Red lining for the upper jaw of an animatronic dinosaur; it also hides the hinge from hands and eyes. Datum: jaw axis, x forward, z up, mm.

- Lies under the lip, x/half width/z: -100/238/78, -17/242/82, 83/242/67, 190/233/60, 287/219/82, 369/201/86, 450/181/69, 536/163/55, 635/147/56, 744/133/80, 800/120/97, 840/100/110, 872/68/120, 890/25/126.
- Tooth roots each side: 12 mm at x = 509/552/593/632/667; 10 mm at 415/461/700/732/764/796/828; 7 mm at 257/283/312/343/377/858/880. These x are on the lip's edge; centres lie 16, 14 and 11 mm inside, square to it.
- Frame parts need the space behind x = 168, within 140 mm of the middle.
- The lower jaw opens 30°. Shut, its sill stands at x = 186, top z = 50, and ends at y = ±140; its 16 mm tubes cross x = 168 at y = ±54, z = -48, and its floor lies at z = -55. Slots at y = 145 to 155 reach x = 231. Outside them the top of its gum lies at z = 34 at x = 88, and at z = 32 at x = 190.
- Close gullet and mouth corners.
- 30 a year.

One soft piece does three jobs, so it is pressed from red foam in a two-part mould; 30 a year use the mould again and again, and foam yields to a hand.

The gum is a 7 mm layer that follows the lip, with 38 through holes for the roots. It is cut away behind x = 168 for the frame.

Across that opening hangs a 4 mm curtain down to z = -52. When the jaw opens 30° the sill's top sinks to about z = -50, so hem and sill still overlap by 2 mm in height, but not at the notches or past the sill's ends. Two notches of 11 mm radius in the hem give the jaw's tubes about 3 mm of play and are open below, so the tubes can drop out.

At y = ±150, webs 4 mm thick cover most of the mouth's corners. They dip into the lower jaw's slots with 3 mm on each side.

Foam alone doesn't close the open mouth. At 30° each notch leaves a hole 22 mm wide and 14 mm high above the sill, a gap 8 mm wide and 13 mm high stays beside each end of the sill, and at x = 172 the lower gum lies 14 mm below the webs. So thin red cloth hangs from z = -25 to z = -85, glued only along its top 10 mm: one strip across the curtain's front, from web to web, and one on the outside of each web from x = 120 to 180. The mouth points up to 42° down, and the cloth then hangs forward. Its free 50 mm still reach down 37 mm, to z = -72, which is 10 mm below the gum at x = 172. Beside the sill's ends the gum's rear edge lies 31 mm from the glue, so 19 mm of cloth stay behind it. Under each web a slit as wide as the web, 4 mm, is left between the cloths. The cloth folds up on the tubes and the jaw's floor as the mouth shuts. Foam and cloth both give way to a push, so a barrier round the figure must keep hands out.

CAD program (CadQuery, mm):

```python
"""Palate."""

import math
import cadquery as cq

SIDES = (-1, 1)  # right, left


def polar(radius, angle, centre=(0, 0)):
    return centre[0] + radius * math.cos(math.radians(angle)), centre[1] + radius * math.sin(math.radians(angle))


def heading(a, b):
    return math.degrees(math.atan2(b[1] - a[1], b[0] - a[0]))


def both_sides(points):
    return [*points, *((x, -y) for x, y in reversed(points))]


JAW_FLOOR = -55
UPPER_LIP = [(-100, 238, 78), (-17, 242, 82), (83, 242, 67), (190, 233, 60), (287, 219, 82), (369, 201, 86), (450, 181, 69), (536, 163, 55), (635, 147, 56), (744, 133, 80),
             (800, 120, 97), (840, 100, 110), (872, 68, 120), (890, 25, 126)]
GUM = 7
LARGE_TOOTH, MIDDLE_TOOTH, SMALL_TOOTH = (24, 12), (20, 10), (14, 7)  # diameters of the tooth and its root
UPPER_TEETH = {SMALL_TOOTH: (257, 283, 312, 343, 377, 858, 880), MIDDLE_TOOTH: (415, 461, 700, 732, 764, 796, 828), LARGE_TOOTH: (509, 552, 593, 632, 667)}
GULLET, CHEEK_Y, CHEEK_WALL = (168, 140), 150, 4
CHEEK_WEB = [(-95, 74), (-17, 78), (83, 63), (190, 56), (228, 65), (205, 10), (220, -48), (60, -48), (-95, 30)]
CURTAIN_HEM = -52
SILL_TOP = 50
WEB_PLAY = 3


def lip_line(lip, rise=0):
    return [(along, height + rise) for along, _, height in lip]


def tooth_spots(lip, teeth, size):
    """Where the teeth of one size stand, just inside a lip."""
    d, _ = size
    spots = []
    for along in teeth[size]:
        k = next(i for i, point in enumerate(lip) if point[0] > along)
        a, b = lip[k - 1], lip[k]
        half = a[1] + (b[1] - a[1]) * (along - a[0]) / (b[0] - a[0])
        x, y = polar(d / 2 + 4, heading(a, b) - 90, (along, half))
        spots += [(x, side * y) for side in SIDES]
    return spots


def lining(lip, teeth, thickness, gullet):
    """The red lining of one jaw, with its sockets for the teeth and the gullet's opening."""
    plan = [*gullet, (lip[0][0], gullet[-1][1]), *(point[:2] for point in lip)]
    profile = [*lip_line(lip, min(thickness, 0)), *reversed(lip_line(lip, max(thickness, 0)))]
    part = (
        cq.Workplane("XZ").polyline(profile).close().extrude(300, both=True)
        .intersect(cq.Workplane("XY").polyline(both_sides(plan)).close().extrude(300, both=True))
    )
    for size in teeth:
        _, root_d = size
        part = part.cut(
            cq.Workplane("XY").pushPoints(tooth_spots(lip, teeth, size)).circle(root_d / 2).extrude(300, both=True)
        )
    return part


THICK = 12
KNUCKLE = 34
BOW = 16
JAW_BOW_Y = KNUCKLE + THICK + BOW / 2

gums = lining(UPPER_LIP, UPPER_TEETH, -GUM, [GULLET])
part = gums
for side in SIDES:
    part = part.union(
        cq.Workplane("XZ", origin=(0, side * CHEEK_Y, 0)).polyline(CHEEK_WEB).close().extrude(CHEEK_WALL / 2, both=True)
    )

# The cloth that is glued over the notches and outside the webs isn't drawn: it folds up as the mouth shuts
curtain = (
    cq.Workplane("YZ", origin=(GULLET[0], 0, 0))
    .moveTo(-CHEEK_Y, CURTAIN_HEM)
    .lineTo(CHEEK_Y, CURTAIN_HEM)
    .lineTo(CHEEK_Y, SILL_TOP + GUM)
    .lineTo(-CHEEK_Y, SILL_TOP + GUM)
    .close()
    .extrude(CHEEK_WALL)
)
notches = (
    cq.Workplane("YZ", origin=(GULLET[0], 0, 0))
    .pushPoints([(side * JAW_BOW_Y, JAW_FLOOR + BOW / 2) for side in SIDES])
    .circle(BOW / 2 + WEB_PLAY)
    .extrude(CHEEK_WALL)
)

result = part.union(curtain.cut(notches))
```
